A belt table meets an outfeed conveyor at a right angle, and something must tie the two together at each corner, inside the table. The table's side wall and the conveyor's side wall are both 3 mm stainless sheet. Their faces towards the new piece form a square inside corner, which is the datum.

Each wall has two 9 mm holes for M8 button screws, 27 mm from the corner and 28 mm apart in height. The table's wall starts to bend into its lower flange 28 mm below the middle of the holes; keep above that. Nobody can hold a nut in there once the table is closed.

If bottles jam, the belt pushes the conveyor away with up to 350 N; let one corner take it all. Wash-down area. Two per machine, 30 a year.

The two faces are square to each other, so a short length of rolled angle already has the right shape. I saw 54 mm off 304 stainless angle, 44.45 × 44.45 × 7.9 mm. At that length it reaches 27 mm below the middle of the holes and just clears the flange's bend.

Since no nut can be held, the cleat itself is tapped M8. The 7.9 mm leg gives almost a full diameter of thread. Each leg has two holes, 27 mm from the heel and 28 mm apart, so either wall is held against turning. The screws from the two walls end well short of each other.

The jam load tries to open the angle: 350 N × 19 mm, from the hole to the inside of the heel, over 567 mm³ is 12 N/mm². The thickness is there for the thread.

The part in CadQuery (millimetres):

```python
"""Cleat."""

import cadquery as cq

ANGLE_LEG, ANGLE_T = 44.45, 7.938
CLEAT_LENGTH = 54
CLEAT_HOLES = (-14, 14)
CLEAT_REACH = 27


def angle_bar(leg, length):
    """An angle with its heel on the z axis and its legs along +x and +y."""
    return (
        cq.Workplane("XY")
        .polyline(
            [
                (0, 0),
                (leg, 0),
                (leg, ANGLE_T),
                (ANGLE_T, ANGLE_T),
                (ANGLE_T, leg),
                (0, leg),
            ]
        )
        .close()
        .extrude(length / 2, both=True)
    )


# XZ faces -y, so its holes are extruded backwards into the leg
holes_y = (
    cq.Workplane("XZ")
    .pushPoints([(CLEAT_REACH, z) for z in CLEAT_HOLES])
    .circle(8 / 2)
    .extrude(-ANGLE_T)
)
holes_x = (
    cq.Workplane("YZ")
    .pushPoints([(CLEAT_REACH, z) for z in CLEAT_HOLES])
    .circle(8 / 2)
    .extrude(ANGLE_T)
)

cleat = angle_bar(ANGLE_LEG, CLEAT_LENGTH).cut(holes_y).cut(holes_x)

result = cleat
```
